We need the bridge that carries a wire bonder's work table on its short powered slide, 200 a year. Datum: middle of its underside, x along the motion.

- Below: two guide carriages, 29 × 20 mm, centred at y ±70. Each has M3 threads at x ±5 and 7.5 mm either side of its middle in y.
- Also below: a lead nut with M3 threads at (0, ±4.5). Carriages and nut must be able to line themselves up before tightening.
- Above: a flat steel table, held by M5 screws at (0, ±31) that reach 6 mm below its underside.
- A fixed 4 mm post stands at (0, 48) when the slide is home and rises 4 mm above the datum. It must stop the slide at −1 and +5 mm.
- A 2 mm grooved pin for the home sensor hangs at (1, −49.5).

The load is 60 N, at worst all at the middle. Dry room.

The load is small, but ten screws must lie under a flat table and still leave room for alignment. I mill the saddle from 6061 flat bar, 30 × 168 × 5 mm, and anodise it.

The M3 holes are 3.4 mm, so carriages and nut can shift 0.2 mm each way before they are tightened. Counterbores 3.2 mm deep sink the 3 mm heads below the table.

Without help from the table, 60 N at mid-span gives 30 × 65.5 = 1,965 N mm at the nut's screws. The section there, less a 6.5 mm counterbore, has 23.5 × 5² / 6 = 98 mm³, so the stress is 20 MPa.

The stop is a slot from x −7 to +3. The 4 mm post meets its ends at exactly +5 and −1 mm of travel. The slot is 6 mm wide, so the post never rubs its sides. The table's M5 threads use the full thickness, and the sensor pin presses into a 2 mm hole.

The model, in build123d:

```python
"""Saddle. Carriages and lead nut find their places in its clearance holes before their screws are tightened."""

from build123d import *

def both(places):
    """Each place and its mirror image across the middle plane."""
    return [(u, side * v) for u, v in places for side in (-1, 1)]


def corners(u, v):
    return both([(-u, v), (u, v)])


LEFT, RIGHT = SIDES = (-1, 1)
CLEAR = {2: 2.4, 2.5: 2.9, 3: 3.4, 4: 4.5, 5: 5.5, 6: 6.6, 8: 9}  # ISO 273, medium
CARRIAGE_HOLES = corners(5, 7.5)
STAGE_RAIL_Y = 70
SADDLE_SCREW_SEAT = (6.5, 3.2)
STEP_RANGE, STEP_STOP_Y, NUT_HOLES = (-1, 5), 48, both([(0, 4.5)])
HOME_Y = -49.5
FLAG = (2, 10)
SADDLE_T = 5
TABLE_SCREWS = both([(0, 31)])
ADD = Mode.ADD
CUT = Mode.SUBTRACT
X, Y, Z = (1, 0, 0), (0, 1, 0), (0, 0, 1)
WAYS = {"x": X, "y": Y, "z": Z}


def across(axis, at):
    return {"x": Plane.YZ.offset(at), "y": Plane.XZ.offset(-at), "z": Plane.XY.offset(at)}[axis]


def outline(points):
    """A polygon; a third number rounds that corner."""
    with BuildSketch() as sketch:
        Polygon(*[p[:2] for p in points], align=None)
        for p in points:
            if len(p) > 2:
                fillet(sketch.vertices().sort_by_distance((*p[:2], 0))[0], p[2])
    return sketch.sketch


def oblong(us, vs, r=0):
    return outline([(u, v, r) if r else (u, v) for u, v in ((us[0], vs[0]), (us[1], vs[0]), (us[1], vs[1]), (us[0], vs[1]))])


def discs(d, places=((0, 0),)):
    with BuildSketch() as sketch:
        with Locations(*places):
            Circle(d / 2)
    return sketch.sketch


def pull(sketch, axis, span, mode=ADD):
    extrude(across(axis, min(span)) * sketch, amount=max(span) - min(span), dir=WAYS[axis], mode=mode)


def block(xs, ys, zs, r=0, mode=ADD):
    pull(oblong(xs, ys, r), "z", zs, mode)


def holes(d, axis, span, places=((0, 0),)):
    pull(discs(d, places), axis, span, CUT)


def half(size):
    return -size / 2, size / 2


def shifted(places, by):
    return [(u + by[0], v + by[1]) for u, v in places]


SADDLE_HOLES = [p for side in SIDES for p in shifted(CARRIAGE_HOLES, (0, side * STAGE_RAIL_Y))] + NUT_HOLES

with BuildPart() as part:
    block(half(30), half(168), (0, SADDLE_T), 3)
    holes(CLEAR[3], "z", (0, SADDLE_T), SADDLE_HOLES)
    holes(SADDLE_SCREW_SEAT[0], "z", (SADDLE_T - SADDLE_SCREW_SEAT[1], SADDLE_T), SADDLE_HOLES)
    holes(5, "z", (0, SADDLE_T), TABLE_SCREWS)
    holes(FLAG[0], "z", (0, SADDLE_T), [(FLAG[0] / 2, HOME_Y)])
    block((-STEP_RANGE[1] - 2, -STEP_RANGE[0] + 2), (STEP_STOP_Y - 3, STEP_STOP_Y + 3), (0, SADDLE_T), 2, CUT)

result = part.part
```
